We need the member that ties the two side frames of a power wheelchair together and carries its battery. It spans 428 mm between two machined posts. Take its middle as the datum, with x along the span, s fore and aft, and h up. In the chair s slopes 35 degrees down to the rear, and h leans with it. Each post offers four 6.6 mm screw holes at s = ±16, h = ±6, and two 8 mm dowel seats round the holes at h = +6. The battery case lies on top at h = +15; its underside has four blind M5 threads, 8 mm deep, at s = ±16, x = ±150. Below the case 38 mm of depth is free.

Battery and electronics weigh about 6 kg. The real load is twist: when one front wheel hangs free at a kerb, the frames twist the member with 250 N m. Indoor use, wiped down daily. 200 a year.

Twist decides the section, so it must be closed. I take a 70 x 30 mm extruded profile in 6061-T6 with 2 mm walls: 250,000 / (2 x 68 x 28 x 2) gives 33 MPa of shear. An open channel of the same wall would be far too soft.

Thin walls hold no screws, so two 10 mm webs run the whole length at s = ±16. Every fastening lies in them. Each end has four M6 threads, 20 mm deep, and two 8 mm dowel seats, 4 mm deep. Four 5.5 mm holes pass right through the webs for the battery's screws, which therefore don't crush the hollow section.

After extrusion the piece is sawn to 428 mm, drilled, reamed for the dowels and tapped. If the end screws slip, as they will beyond some 90 N m (4 x 9 kN x 0.15 x 17 mm), the dowels, 32 mm apart, take 7.8 kN each, or 244 MPa on 8 x 4 mm. The dowels are hollow, with a 6.3 mm bore, and 7.8 kN on 19 mm² is 409 MPa of shear. C45 steel would yield at 200 to 280 MPa, so I have them turned from 42CrMo4, quenched and tempered to a yield point of 900 MPa, which stands about 520 MPa in shear. That joint needs a twist test.

The model, in build123d:

```python
"""Cross beam. The brief's s, h and x are X, Y and Z here, from the same origin."""

from build123d import *

CLEAR = {3: 3.4, 4: 4.5, 5: 5.5, 6: 6.6, 8: 9}  # ISO 273 clearance holes
LEAD_IN = 0.4
TIGHT, SLIP = -0.02, 0.03  # reamed holes for m6 dowels


def frame(point, angle=0):
    """A frame in the side view: X runs rearward, Y up, Z to the left."""
    return Pos(*point) * Rot(0, 0, angle)


WORLD = frame((0, 0))
FRAME_X = 241
BEAM_H = 70
BEAM_W = 30
BEAM_WALL = 2
BEAM_IN = FRAME_X - BEAM_W / 2
WEB_AT, WEB_T = 16, 10  # two webs take the screws
END_SCREWS = [(t, z) for t in (-WEB_AT, WEB_AT) for z in (-6, 6)]
SEAM_DOWEL_D, SEAM_DOWEL_L = 8, 8  # hollow dowels round the two upper screws locate each end; 42CrMo4, yield point 900 MPa, for they take the twist
POST_FLANGE = 12
POST_IN = BEAM_IN - POST_FLANGE
CASE_SCREW_X = 150
DOWN = (Align.CENTER, Align.CENTER, Align.MAX)
PLUS_Y = (0, 1, 0)
PLUS_Z = (0, 0, 1)
MINUS_Z = (0, 0, -1)


def spots(points, way, place=WORLD):
    """Places on a face; way points out of it."""
    return [place * Plane(p, z_dir=way).location for p in points]


def level(points, z):
    return [(*p, z) for p in points]


def holes(where, diameter, depth, lead_in=0):
    with Locations(*where):
        Cylinder(diameter / 2, depth, align=DOWN, mode=Mode.SUBTRACT)
        if lead_in:
            Cone(diameter / 2, diameter / 2 + lead_in, lead_in, align=DOWN, mode=Mode.SUBTRACT)


def outer_pair(points):
    """The two of a seam's screws that stand in dowels."""
    return [p for p in points if p[1] > 0]


def dowel_seats(where, fit):
    holes(where, SEAM_DOWEL_D + fit, SEAM_DOWEL_L / 2 + (0.3 if fit == SLIP else 0), LEAD_IN * (fit == SLIP))


def beam_section():
    with BuildSketch() as section:
        RectangleRounded(BEAM_H, BEAM_W, 2)
        RectangleRounded(2 * WEB_AT - WEB_T, BEAM_W - 2 * BEAM_WALL, 2, mode=Mode.SUBTRACT)
        inner, outer = WEB_AT + WEB_T / 2, BEAM_H / 2 - BEAM_WALL
        with GridLocations(inner + outer, 0, 2, 1):
            RectangleRounded(outer - inner, BEAM_W - 2 * BEAM_WALL, 2, mode=Mode.SUBTRACT)
    return section.sketch


with BuildPart() as beam:
    extrude(beam_section(), amount=POST_IN, both=True)
    holes(spots(level(END_SCREWS, POST_IN), PLUS_Z) + spots(level(END_SCREWS, -POST_IN), MINUS_Z), 6, 20)
    dowel_seats(spots(level(outer_pair(END_SCREWS), POST_IN), PLUS_Z) + spots(level(outer_pair(END_SCREWS), -POST_IN), MINUS_Z), TIGHT)
    holes(spots([(s, BEAM_W / 2, z) for s in (-WEB_AT, WEB_AT) for z in (-CASE_SCREW_X, CASE_SCREW_X)], PLUS_Y), CLEAR[5], BEAM_W)

result = beam.part
```
